A lever in a robot's linkage swings on this fixed journal, which stands out from the side of the arm. Datum is the floor of its seat in the arm: a recess 110 mm across and 8 mm deep, with six M8 threads, 18 mm deep, on an 84 mm circle. The lever's hub begins at 20 mm. A lip seal for a 50 mm shaft sits from 22 to 29 mm, and two taper roller bearings of 40 mm bore and 19 mm width from 32 to 51 and from 59 to 78 mm. Their inner rings must slide on. A 6 mm washer, drawn down on a 1 mm shim by an M12 × 45 screw, sets their preload. The lever loads the journal with up to 10 kN, acting in a plane 11 mm below the datum. Build 400 a year.

The load's plane lies behind the journal's root, so bending grows outward to the first bearing: 10 kN × 52.5 mm = 525 N·m at its middle, or 84 MPa in the 40 mm seat. Quenched and tempered 42CrMo4 carries that with plenty in hand and gives the seal a sound track.

The stub is turned in one piece with its flange, 109.9 mm across and 18 mm thick, and the flange's M8 heads are sunk 9 mm so that they clear the hub. Pilot, seal track and bearing seat are ground in one holding. The bearing seat is 39.98 mm, so the rings slide, and the track starts with a ramp that leads the seal's lip on.

The journal ends at 77 mm, 1 mm short of the bearings, which is the shim's thickness. The M12 thread starts 15 mm down. With shim and washer the screw then has 22 mm to stretch, and keeps its tension better.

The model, in FreeCAD:

```python
"""Elbow stub. Z = 0 is the flange's outer face, 18 mm above the floor of the seat in the arm; Z points out along the journal."""

import math
import FreeCAD as App
import Part
from FreeCAD import Vector

SLIP = 0.02
PITCH = {3: 0.5, 4: 0.7, 5: 0.8, 6: 1, 8: 1.25, 10: 1.5, 12: 1.75, 14: 1.5, 16: 2}  # M14 is a fine thread
CLEAR = {3: 3.4, 4: 4.5, 5: 5.5, 6: 6.6, 8: 9, 10: 11, 12: 13.5, 16: 17.5}
HEAD = {3: 5.5, 4: 7, 5: 8.5, 6: 10, 8: 13, 10: 16, 12: 18, 16: 24}  # ISO 4762
LARGE_BEARING = (40, 68, 19)
ELBOW_PIVOT = {"bearing": LARGE_BEARING, "seal": (50, 62, 7), "shoulder": 14, "spacer": 8, "screw": 12}
SEAL_RAMP = {38: 35, 50: 46.4, 80: 75.5}  # DIN 3760: the diameter from which a track rises to its seal
ELBOW_SHIM = (14, 20, 1)
STUB_FLANGE, STUB_S, STUB_CIRCLE = 110, (186, 204), 84
STUB_RELIEF = 15  # the thread begins so deep in the stub, so that the washer's screw has length to stretch


def polar(r, angle):
    return (r * math.cos(math.radians(angle)), r * math.sin(math.radians(angle)))


def ring(circle, count):
    """Points on a bolt circle; they straddle the X axis."""
    return [polar(circle / 2, 180 / count + 360 * k / count) for k in range(count)]


def recess(d, depth, z, at=(0, 0)):
    return Part.makeCylinder(d / 2, depth, Vector(*at, z - depth))


def counterbored(points, screw_d, depth):
    sink = screw_d + 1
    holes = []
    for at in points:
        holes.append(recess(HEAD[screw_d] + 2, sink, 0, at))
        holes.append(recess(CLEAR[screw_d], depth - sink, -sink, at))
    return holes


def pilot_hole(d, depth):
    """Diameter and full depth of the drill that goes before a tap."""
    return round(d - PITCH[d] + 0.01, 1), depth + 3 * PITCH[d]


def spun(outline):
    """An outline (r, z) revolved about Z."""
    points = [Vector(r, 0, z) for r, z in outline]
    face = Part.Face(Part.makePolygon(points + points[:1]))
    return face.revolve(Vector(0, 0, 0), Vector(0, 0, 1), 360)


def tapped(d, depth, z):
    core, deep = pilot_hole(d, depth)
    return spun([(0, z), (d / 2, z), (d / 2, z - depth), (core / 2, z - depth), (core / 2, z - deep), (0, z - deep - 0.3 * core)])


CHAMFER = 0.5
RAMP_ANGLE = 30


def stack_end(p):
    """Where the second bearing of a pivot ends."""
    return p["shoulder"] + 2 * p["bearing"][2] + p["spacer"]


STUB_END = stack_end(ELBOW_PIVOT) - ELBOW_SHIM[2]
z0 = STUB_S[0] - STUB_S[1]
shoulder = ELBOW_PIVOT["shoulder"]
seal_d = ELBOW_PIVOT["seal"][0]
flange_r = (STUB_FLANGE - 0.1) / 2
seal_r = seal_d / 2
journal_r = (LARGE_BEARING[0] - SLIP) / 2
high = (seal_d - SEAL_RAMP[seal_d]) / 2
ramp = high / math.tan(math.radians(RAMP_ANGLE))

stub = spun([
    (0, z0),
    (flange_r - CHAMFER, z0),
    (flange_r, z0 + CHAMFER),
    (flange_r, -CHAMFER),
    (flange_r - CHAMFER, 0),
    (seal_r, 0),
    (seal_r, shoulder - ramp),
    (seal_r - high, shoulder),
    (journal_r, shoulder),
    (journal_r, STUB_END - CHAMFER),
    (journal_r - CHAMFER, STUB_END),
    (0, STUB_END),
])

# flange screws
cuts = counterbored(ring(STUB_CIRCLE, 6), 8, STUB_S[1] - STUB_S[0])
# screw relief
cuts.append(recess(CLEAR[ELBOW_PIVOT["screw"]], STUB_RELIEF, STUB_END))
# washer screw
cuts.append(tapped(ELBOW_PIVOT["screw"], 27, STUB_END - STUB_RELIEF))

result = stub.cut(cuts).removeSplitter()
Part.show(result)
```
